The battery deck of a camera quadcopter closes the body from above; 1,500 are needed a year, as light as they can be. With x = 0 on the centre line and y aft, in mm, it rests on posts with M3 threads at (±10, -46), (±10, 39) and (±12.5, 118), and on the camera cage's two ears, M3 at (±18.3, -81.5) and reaching out to x = ±21.5. An action camera's mount is screwed down on its front through the ears and the first posts, two 20 mm battery straps pass beneath it, and behind y = 123.4 a moulded hood takes over, with a tongue that reaches forward to y = 116, 11 mm wide there and 17 mm at its root. At full thrust the 0.8 kg pack presses with 53 N, mostly between the posts, and the action camera with 11 N.

The longest span is 85 mm, between the first and second posts. I use 2 mm plate, 32 mm wide there, and pocket it from below to a 0.8 mm skin between three lengthwise ribs, so the top stays closed and flat for the pack. Ribs and skin have a section modulus of about 6.5 mm³. Even with all 53 N at mid-span of a freely supported beam, the stress is 53 × 85 / 4 / 6.5 = 173 MPa. 7075-T6 takes that with a wide margin, and leaves something for crashes.

The plate is routed and anodised. It stays at full thickness round the screws, where it also widens to 34 mm at the second and last posts. The front spreads to 43 mm to cover the ears and give the camera mount its full footing. A notch at the rear lets the hood's tongue in with about 1 mm to spare.

Both outer edges, upper and lower, have a 0.4 mm chamfer. The battery straps bend round the lower one, which if left square could chafe them through until the pack drops. Its chamfer is counted in the stress above, and adds only about 5 MPa to it.

The part in CadQuery (millimetres):

```python
"""Top plate."""

import math
import cadquery as cq

TOP_T = 2
POCKET_R = 2.1  # a little over the 4 mm router bit
EDGE = 0.4  # chamfer round both faces; the battery straps bend round the lower one
SKIN = 0.8  # floor of the pockets
M3_CLEAR = 3.2
FRONT_POST, MID_POST, TAIL_POST = (10, -46), (10, 39), (12.5, 118)
EAR_SCREW = (18.3, -81.5)
NOSE_Y, EAR_X = -86, 21.5
TOP_OUTLINE = [(EAR_X, NOSE_Y, 2.5), (EAR_X, -62.5, 2), (16, -55, 2), (16, 28, 3), (17, 31, 3), (17, 46, 3), (16, 49, 3),
               (16, 103, 3), (17, 106, 3), (17, 120.5, 2), (14.5, 123, 2), (9.5, 123, 2), (6.5, 115, 3)]
TOP_POCKET_X, TOP_POCKETS = (1, 13.3), [(-41.5, 34.5), (43.5, 112.5)]  # in the underside, between three ribs, for mass


def pair(*places):
    """Each place on the right and on the left."""
    return [(side * x, y) for x, y in places for side in (1, -1)]


def whole(half):
    return half + [(-x, y) for x, y in reversed(half)]


plate = cq.Workplane("XY").polyline(whole([(x, y) for x, y, _ in TOP_OUTLINE])).close().extrude(TOP_T)
for radius in sorted({r for _, _, r in TOP_OUTLINE}):
    corners = pair(*[(x, y) for x, y, r in TOP_OUTLINE if r == radius])
    plate = (
        plate.edges("|Z")
        .filter(lambda e: any(math.dist((e.Center().x, e.Center().y), at) < 1e-4 for at in corners))
        .fillet(radius)
    )

plate = (
    plate.faces("<Z or >Z").edges().chamfer(EDGE)
    .faces(">Z").workplane(origin=(0, 0, 0))
    .pushPoints(pair(EAR_SCREW, FRONT_POST, MID_POST, TAIL_POST))
    .hole(M3_CLEAR)
)

inner, outer = TOP_POCKET_X
for a, b in TOP_POCKETS:
    pockets = (
        cq.Workplane("XY")
        .pushPoints(pair(((inner + outer) / 2, (a + b) / 2)))
        .rect(outer - inner, b - a)
        .extrude(TOP_T - SKIN)
        .edges("|Z").fillet(POCKET_R)
    )
    plate = plate.cut(pockets)

result = plate
```
